A balance is levelled by watching a plumb bob that hangs beside its pillar. The part wanted marks where the bob's point belongs.

Positions are from the pillar's axis, heights from the seat hole named below.
- Pillar: polished tube, 16 mm across; the part is slid on from its end.
- Bob: its point, 0.6 mm across, hangs 22 mm to the right of the axis and 5 mm up, at the end of 209 mm of line and bob.
- An M3 thumb screw with a cone point comes in from the back and seats in a 2 mm hole in the pillar. It sets the part's height and direction.
- The user must be able to see 0.5° out of level, in any direction.
- The part carries no load but may be knocked by a hand.
- Indoors; 200 a year.

At 209 mm, half a degree moves the point 1.8 mm. A 2 mm eye under the point shows it clearly: over the eye's rim the point is 1 mm off, or 0.27°.

The part is a collar with an arm, cut in outline from 6 mm brass plate, then bored, drilled and tapped. The screw enters at mid-height, so the top face lies 2 mm below the bob's point, close enough to sight and clear of it.

The bore is 16.5 mm, so the collar slides over the polished tube without scraping it. Tightening the screw takes up that play and draws the collar 0.25 mm to the back. I therefore drill the eye 0.25 mm forward of the collar's centre line, and it ends up where the bob hangs.

The collar is 26 mm across, which leaves 4.75 mm of wall and about nine turns of M3 thread. The arm is 7 mm wide and runs into the collar with 3.5 mm radii.

CAD program (OpenSCAD, mm):

```openscad
/*
Plumb index.

z = 0 is the underside, 3 mm below the seat hole; +Y points to the back.
The origin is on the bore's axis, 0.25 mm behind the pillar's once the screw is tight.
*/

$fn = 96;

M3 = 3;
PILLAR_D = 16;
NOOK_R = 3.5;
PLUMB_X = 22;
INDEX_R = 13;
INDEX_W = 7;
INDEX_H = 6;
INDEX_EYE = 2;
INDEX_PLAY = 0.25;

eps = 0.01;

module arm() {
    hull()
        for (x = [0, PLUMB_X])
            translate([x, 0])
                circle(d = INDEX_W);
}

module screw_hole() {
    translate([0, 0, INDEX_H / 2])
        rotate([-90, 0, 0])
            cylinder(d = M3, h = INDEX_R + eps);
}

difference() {
    linear_extrude(INDEX_H)
        difference() {
            offset(r = -NOOK_R)
                offset(delta = NOOK_R)
                    union() {
                        circle(r = INDEX_R);
                        arm();
                    }
            circle(d = PILLAR_D + 2 * INDEX_PLAY);
            translate([PLUMB_X, -INDEX_PLAY])
                circle(d = INDEX_EYE);
        }
    screw_hole();
}
```
